A 190 mm road wheel runs inside a rubber track and is split at its middle plane, so that the track can be changed from the side. This is the outer half. Distances run outward from the middle plane. The track's central horns are 22 mm wide and 9 mm high. The hub is a 39.9 mm barrel that reaches to 28 mm. The other half has a centring ring of 125.8 mm, 3 mm high, and takes six M5 screws on a 140 mm circle. A cover 182 mm across sits at 40 mm. Under it, each screw presses through a flange 14 mm across and 1.5 mm thick. A drop off a step puts an estimated 3 kN on this half. It meets mud and grit; 60 a year.

Cast nylon runs quietly on rubber, does not rust and turns easily, so no mould is needed for 60 pieces.

The running face is 95 mm in radius. Beside the middle plane it steps down to 85 mm for a width of 12 mm, which gives the horns 1 mm beside and 1 mm below. A recess of 126 mm takes the other half's ring, and six 5.5 mm holes pass the screws.

A web 17 mm thick rests on the hub barrel. Less the chamfers on web and barrel, 13.5 mm of it bear: 3,000 / (40 x 13.5) = 5.6 MPa, which nylon stands. The outer face is hollowed towards the hub to save weight. A 1.5 mm lip centres the cover with 0.4 mm of play in radius, and a step 1.5 mm deep makes room for the screws' flanges.

The part in build123d (millimetres):

```python
"""Front wheel outer."""

import math
from build123d import *

UP = (0, 0, 1)
DOWN = (0, 0, -1)
BACK = (0, 1, 0)
LEFT = (1, 0, 0)
PITCH = {3: 0.5, 4: 0.7, 5: 0.8, 6: 1, 8: 1.25, 16: 1.5}  # ISO 261; M16 fine, the others coarse
TAP_DRILL = {3: 2.5, 4: 3.3, 5: 4.2, 6: 5, 8: 6.8, 16: 14.5}
CLEAR = {3: 3.4, 4: 4.5, 5: 5.5, 6: 6.6, 8: 9}  # ISO 273
LEAD = 0.5  # lead-in chamfer on bores, spigots and shaft ends
BIG = (95, 60, 70, 5)
HALF_W, INNER_W, GROOVE_W, GROOVE_H, TREAD_EDGE = 40, 38, 24, 10, 1.5
WEB_IN, WEB_OUT, SPIGOT, SPIGOT_PLAY = 13, 30, 3, 0.1
BARREL_D = 40
BARREL_FLANGE = (62, 5)
BARREL_PCD = 51
BARREL_TAP = 12.5
WHEEL_SCREWS = 6
SLEEVES = {5: (7, 14), 4: (6, 11)}
SLEEVE_FLANGE = 1.5
INSERTS, INSERT_ROOM = {5: (8, 1, 10, (7.2, 16), 0), 4: (6.5, 0.75, 8, (5.8, 26), 14)}, 0.2
COVER_MARGIN = 4
COVER_PLAY = 0.4


def place(x, y, z, way=UP, across=None):
    """Puts a piece's origin there, with its z along way and its x along across."""
    return Plane((x, y, z), x_dir=across or (BACK if way[0] else LEFT), z_dir=way).location


def polar(r, angle):
    return r * math.cos(math.radians(angle)), r * math.sin(math.radians(angle))


def circle_of(r, count, start=0):
    return [polar(r, start + 360 * k / count) for k in range(count)]


def wheel_screws(wheel):
    return circle_of(wheel[2], WHEEL_SCREWS, 30)


def barrel_screws():
    return circle_of(BARREL_PCD / 2, 3)


def outline(points, plane=Plane.XY, rounds=()):
    """A closed sketch; rounds lists corners with their radii."""
    area = sum(a[0] * b[1] - a[1] * b[0] for a, b in zip(points, points[1:] + points[:1]))
    with BuildSketch(plane) as sketch:
        Polygon(*(points if area > 0 else points[::-1]), align=None)
        for corner, radius in rounds:
            fillet(sketch.vertices().sort_by_distance((*corner, 0))[0], radius)
    return sketch.sketch


def half_section(points):
    """Radius and height, to revolve about z."""
    return outline(points, Plane.XZ)


def drilled_depth(d, depth):
    return depth + 3 * PITCH[d]


def drilled(d, depth):
    """The room of a blind hole below z = 0, with the drill's point."""
    with BuildPart() as room:
        revolve(half_section([(0, 0), (d / 2, 0), (d / 2, -depth), (0, -depth - 0.3 * d)]), Axis.Z)
    return room.part


def tapped(d, depth):
    """The room of a blind tapped hole below z = 0, with the drill's run-on and point."""
    core, deep = TAP_DRILL[d] / 2, drilled_depth(d, depth)
    with BuildPart() as room:
        revolve(half_section([(0, 0), (d / 2, 0), (d / 2, -depth), (core, -depth), (core, -deep), (0, -deep - 0.6 * core)]), Axis.Z)
    return room.part


def tread(wheel, inner):
    """The running face of a wheel half, from the groove's flank outward. An outer half ends in a lip that centres the cover, and a step for the sleeves' flanges."""
    r, _, circle, screw = wheel
    face, seat, step = INNER_W if inner else HALF_W + TREAD_EDGE, r - COVER_MARGIN + COVER_PLAY, circle + SLEEVES[screw][1] / 2 + 1
    lip = [] if inner else [(seat + LEAD, face), (seat, face - LEAD), (seat, HALF_W), (step, HALF_W), (step, HALF_W - SLEEVE_FLANGE)]
    return [(r - TREAD_EDGE, GROOVE_W / 2), (r, GROOVE_W / 2 + TREAD_EDGE), (r, face - TREAD_EDGE), (r - TREAD_EDGE, face), *lip]


def spigot(hollow, z):
    """A centring ring that stands below the face at z."""
    r = hollow + SPIGOT - SPIGOT_PLAY
    return [(hollow, z - SPIGOT), (r - LEAD, z - SPIGOT), (r, z - SPIGOT + LEAD), (r, z)]


def insert_hole(screw):
    """The room of an insert's pilot hole below z = 0, opened out as far as the insert is sunk."""
    outside, _, _, pilot, sunk = INSERTS[screw]
    with BuildPart() as room:
        add(drilled(*pilot))
        if sunk:
            add(drilled(outside + INSERT_ROOM, sunk))
    return room.part


wheel = BIG
inner = False

r, hollow, _, screw = wheel
bore, recess = BARREL_D / 2, hollow + SPIGOT
dish, face = (max(hollow, BARREL_FLANGE[0] / 2 + 4), INNER_W) if inner else (hollow, HALF_W - SLEEVE_FLANGE)
joint = spigot(hollow, 0) if inner else [(hollow, SPIGOT + 0.5), (recess, SPIGOT + 0.5), (recess, LEAD), (recess + LEAD, 0)]
with BuildPart() as half:
    revolve(half_section([*joint, (r - GROOVE_H, 0), (r - GROOVE_H, GROOVE_W / 2), *tread(wheel, inner), (dish + 2, face), (dish - 2, WEB_OUT), (bore + LEAD, WEB_OUT),
                          (bore, WEB_OUT - LEAD), (bore, WEB_IN + LEAD), (bore + LEAD, WEB_IN), (hollow, WEB_IN)]), Axis.Z)
    if inner:
        with Locations(*[(x, y, WEB_OUT) for x, y in barrel_screws()]):
            add(tapped(4, BARREL_TAP), mode=Mode.SUBTRACT)
    with Locations(*[place(x, y, 0, DOWN) for x, y in wheel_screws(wheel)]):
        if inner:
            add(insert_hole(screw), mode=Mode.SUBTRACT)
        else:
            Hole(CLEAR[screw] / 2)

result = half.part
```
